A small robot needs a second circuit board above its main one, to hold four latching push switches (8 × 8 mm, six pins) and two 2-pin motor plugs, all with 0.6 mm leads, where a pupil can reach them. In mm from the middle of the wheel axle, x forward, it rests on two M3 spacers 11 high at (34.5, 0) and (53.5, 0) and plugs into two six-pin sockets that run along x at a pitch of 2.54, centred on (33.5, ±13). A battery pack behind ends at x = 22, tall capacitors begin at y = ±18.5, and a socketed chip in front, which must stay free to pull out, begins at x = 63; 300 boards are needed a year.

I use a plain rectangle of 1.6 mm FR4, drilled and routed, 38.5 × 32 mm. It runs from x = 23.5 to 62 and to y = ±16. That leaves 1.5 mm to the battery pack, 1 mm to the chip in front and 2.5 mm to the capacitors.

Two 3.2 mm holes take the spacer screws on the centre line. The rows for the socket pins lie near the long edges, so the motor plugs fit between them and the switches ahead. The motor plugs go at the rear, at (28, ±5.5), next to the motors' side of the robot. The switches are staggered, at (42.5, ±5.7) and (52.5, ±11). The front pair stands further out, which leaves the front spacer's screw head free between them. All lead holes are 1 mm for 0.6 mm leads.

The part in FreeCAD (millimetres):

```python
"""Upper board."""

import FreeCAD as App
import Part
from FreeCAD import Vector

BOARD_T = 1.6
UPPER_OUTLINE, UPPER_R = [(23.5, 16), (62, 16)], 1
SPACER_X = (34.5, 53.5)
M3_HOLE = 3.2
PITCH = 2.54
LEAD_HOLE = 1
UPPER_SWITCHES = [(42.5, 5.7), (52.5, 11)]
BOARD_LINK = (33.5, 13)
MOTOR_PLUG = (28, 5.5)
SWITCH_PINS = [(x, y) for y in (-2.7, 2.7) for x in (-2.5, 0, 2.5)]
LINK_PINS = [((k - 2.5) * PITCH, 0) for k in range(6)]
PAIR_PINS = [(0, -PITCH / 2), (0, PITCH / 2)]  # KK 254 header for a motor plug
SIDES = (-1, 1)  # right, left


def both(*places):
    """Each place on the right, then each on the left."""
    return [(x, side * y) for side in SIDES for x, y in places]


def pins_at(places, pins):
    return [(x + u, y + v) for x, y in places for u, v in pins]


def board(half, radius):
    points = [Vector(x, -y, 0) for x, y in half] + [Vector(x, y, 0) for x, y in half[::-1]]
    blank = Part.Face(Part.makePolygon(points + points[:1])).extrude(Vector(0, 0, BOARD_T))
    corners = [e for e in blank.Edges if abs(e.CenterOfMass.z - BOARD_T / 2) < 1e-6]
    return blank.makeFillet(radius, corners)


def holes(places, diameter):
    return [Part.makeCylinder(diameter / 2, BOARD_T + 2, Vector(x, y, -1)) for x, y in places]


LINK_HOLES = pins_at(both(BOARD_LINK), LINK_PINS)
UPPER_LEAD_HOLES = pins_at(both(*UPPER_SWITCHES), SWITCH_PINS) + pins_at(both(MOTOR_PLUG), PAIR_PINS) + LINK_HOLES
SPACERS = [(x, 0) for x in SPACER_X]

part = board(UPPER_OUTLINE, UPPER_R)
part = part.cut(holes(SPACERS, M3_HOLE) + holes(UPPER_LEAD_HOLES, LEAD_HOLE))

result = part
Part.show(result)
```
